- Carries the rubber buffer that catches a robot's pelvis when its slide drops.
- Datum: the front face of an upright aluminium post, on its centre line, at the height of the buffer's seat.
- The buffer is 30 mm across and 30 high, with an M8 x 20 stud pointing down. Its axis stands 18 mm in front of the post.
- The post's wall is 7 mm thick and may be tapped on the centre line below the datum. Its inside can't be reached.
- Rails on both sides leave 41 mm between them.
- Load: 560 N at rest. A free fall of 70 mm, stopped in 10 mm, gives about 9 kN downward.
- 50 a year, indoors.

At 50 a year a plain block milled from 6061 bar beats a welded bracket, and it has no thin section to crack under a blow.

It is 32 mm wide, just more than the buffer, and leaves 4.5 mm to each rail. Two M8 x 40 screws pass right through it into the post. With 33 mm of block they reach exactly through the 7 mm wall.

The height comes from keeping the holes apart. The stud's hole runs 24.5 mm down, drill point allowance included. The upper screw lies 34 mm below the seat, which leaves 5 mm of metal between them. The second lies at 50 mm, and the block ends at 60.

In the fall, 9 kN at 18 mm tries to tip the block about its lower edge. The upper screw then pulls with about 5.4 kN, which M8 bears.

The same 9 kN also pushes the block down the post. To hold that by friction at 0.2 would take 45 kN of clamping, more than two threads in 7 mm of aluminium can give. So the block slips by up to 1 mm in its 9 mm holes and rests on the screws. Each then takes 4.5 kN: about 120 MPa across its thread and 80 MPa on the post's wall, which both bear. Press the block down onto its screws before they are tightened, to take up that play.

CAD program (build123d, mm):

```python
"""Buffer block. The brief's datum lies at (0, 183, 821) here; z points up, and the post's front looks to -y."""

import math
from build123d import *

Y = Vector(0, 1, 0)
Z = Vector(0, 0, 1)
DOWN = (Align.CENTER, Align.CENTER, Align.MAX)
PITCH = {1.6: 0.35, 2: 0.4, 2.5: 0.45, 3: 0.5, 4: 0.7, 5: 0.8, 6: 1, 8: 1.25, 10: 1.5}  # ISO 261; every machine screw is class 10.9 or better and goes in with medium thread locker
CLEARANCE = {1.6: 1.8, 2: 2.2, 2.5: 2.8, 2.9: 3.4, 3: 3.4, 4: 4.5, 5: 5.5, 6: 6.6, 8: 9}
COUNTERBORE = {1.6: 3.5, 2: 4.4, 2.5: 5.2, 2.9: 6.2, 3: 6.2, 4: 7.6, 5: 9.5, 6: 11, 8: 14}


class Screws:
    """Like screws. The points lie where the thread starts, way points to the heads, and grip is what they clamp."""

    def __init__(self, d, length, grip, way, points, kind="ISO4762"):
        self.d, self.length, self.grip, self.way, self.kind = d, length, grip, Vector(way), kind
        self.points = [Vector(p) for p in points]

    def at(self, height):
        return [p + self.way * height for p in self.points]

    def clearance(self, sunk=0):
        """Cuts the holes of a clamped piece, with counterbores so deep."""
        drill(self.at(self.grip), self.way, CLEARANCE[self.d], self.grip)
        if sunk:
            drill(self.at(self.grip + sunk), self.way, COUNTERBORE[self.d], sunk)

    def thread(self, through=0):
        """Cuts the tapped holes: through so much metal, or blind with room for the tap."""
        if self.kind == "TAPPING":
            return drill(self.points, self.way, 0.8 * self.d, self.length - self.grip + 1.5)
        depth = through or math.ceil(2 * (self.length - self.grip + 1.6 * PITCH[self.d])) / 2
        drill(self.points, self.way, self.d, depth)
        if not through:
            drill(self.points, self.way, self.d - PITCH[self.d], depth + 2 * PITCH[self.d])

    def tapped(self, depth):
        """The same holes, as a bought unit lists them."""
        return [{"male": False, "d": self.d, "pitch": PITCH[self.d], "from": list(a), "to": list(b)} for a, b in zip(self.points, self.at(-depth))]


FINGERS = {"index": -1.5, "middle": -0.5, "ring": 0.5, "little": 1.5}
POST_Y = 183
SQUAT = 70
TONGUE_LOW = 921
BUFFER = (30, 30)
BUFFER_STUD = (8, 20)
BUFFER_BLOCK = (32, 33, 60)
BUFFER_SEAT = Vector(0, POST_Y - 18, TONGUE_LOW - SQUAT - BUFFER[1])
BUFFER_SCREWS = Screws(8, 40, BUFFER_BLOCK[1], -Y, [(0, POST_Y, BUFFER_SEAT.Z - z) for z in (34, 50)])


def drill(points, way, d, depth):
    """Cuts holes that start at the points and run against way."""
    with Locations(*(Plane(p, z_dir=way) for p in points)):
        Cylinder(d / 2, depth, align=DOWN, mode=Mode.SUBTRACT)


def block(x, y, z, mode=Mode.ADD):
    """A box between pairs of coordinates."""
    with Locations((sum(x) / 2, sum(y) / 2, sum(z) / 2)):
        Box(abs(x[1] - x[0]), abs(y[1] - y[0]), abs(z[1] - z[0]), mode=mode)


def about(half, middle=0):
    return middle - half, middle + half


def through(link, seat):
    """Not used for this block."""
    return [(link, seat.at + seat.way * z, seat.way) for z in (seat.module.z_cap - 1, seat.module.rise - seat.module.bore / 2)]


def moves(hand="", **values):
    return {f"{hand} {joint.replace('_', ' ')}".strip(): value for joint, value in values.items()}


def grip(hand, stroke):
    return moves(hand, **dict.fromkeys(FINGERS, stroke), thumb=0.7 * stroke)


with BuildPart() as seat:
    block(about(BUFFER_BLOCK[0] / 2), (POST_Y - BUFFER_BLOCK[1], POST_Y), (BUFFER_SEAT.Z - BUFFER_BLOCK[2], BUFFER_SEAT.Z))
    Screws(*BUFFER_STUD, 0, Z, [BUFFER_SEAT]).thread()
    BUFFER_SCREWS.clearance()

result = seat.part
```
